Each trolley of a rail-hung robot swivels on a vertical pin over a 6 mm thick channel of stainless steel. Something on the channel must stop the swivel at 30 degrees each way, before cables are pulled tight.

Measured from the swivel axis and the channel's top:
- The trolley's bracket has a flat side 70 from the axis. It is flat from 46 above the channel upward and reaches 52 each way from its middle.
- Other trolley parts swing over the same place from 80 above the channel.
- The stop may stand in a hole in the channel, placed to suit, and is joined there for good.
- It takes 1 kN when a trolley is swung by hand off the rail. In normal curves it isn't touched.
- 120 are needed a year, for damp barn air.

One round post can stop both directions, since it meets the same flat side near one edge or the other. Being round, it needs no alignment when it is welded in.

It is a piece of 16 mm stainless 304 bar, sawn to 64.5. Six of that fills the channel's thickness, and 58.5 stands above it. The tip therefore overlaps the flat part of the bracket by about 12 and stays over 20 below the parts that swing past.

The diameter sets the place. At 30 degrees the post's axis must be 70 + 8 from the bracket's middle plane, so it stands 78 / cos 30° = 90 from the swivel. It then touches 45 along the side, inside the 52 available. 1 kN at the very tip bends the foot with 58.5 N m, or 145 MPa, below the yield of about 210.

The part in build123d (millimetres):

```python
"""Swivel stop.

The origin lies on the post's own axis, 90 from the swivel's, at the channel's top; z points up.
CHANNEL_TOP and SWIVEL_STOP_TOP are heights above the bottom edge of the robot's tub.
"""

from build123d import *

HEIGHT = 914
WALL = 2.5
CHANNEL_WALL = 6
CHANNEL_TOP = HEIGHT - WALL
SWIVEL_STOP_D = 16
SWIVEL_STOP_TOP = 970
X, Y, Z = Vector(1, 0, 0), Vector(0, 1, 0), Vector(0, 0, 1)
HOME = Location()


def spot(place, *point):
    return (place * Pos(*point)).position


def pointing(place, way=Z):
    return spot(place, *way) - place.position


def disk(d, at=(0, 0)):
    return Face(Wire.make_circle(d / 2, Plane(origin=(*at, 0))))


def boss(axis, sketch, between, at=HOME, mode=Mode.ADD):
    """Extrudes a sketch along x (drawn in y, z), y (in x, z) or z (in x, y)."""
    start, end = sorted(between)
    plane, way = {"x": (Plane.YZ.offset(start), X), "y": (Plane.XZ.offset(-start), Y), "z": (Plane.XY.offset(start), Z)}[axis]
    extrude(sketch.moved(at * plane.location), amount=end - start, dir=pointing(at, way), mode=mode)


with BuildPart() as post:
    boss("z", disk(SWIVEL_STOP_D), (-CHANNEL_WALL, SWIVEL_STOP_TOP - CHANNEL_TOP))

result = post.part
```
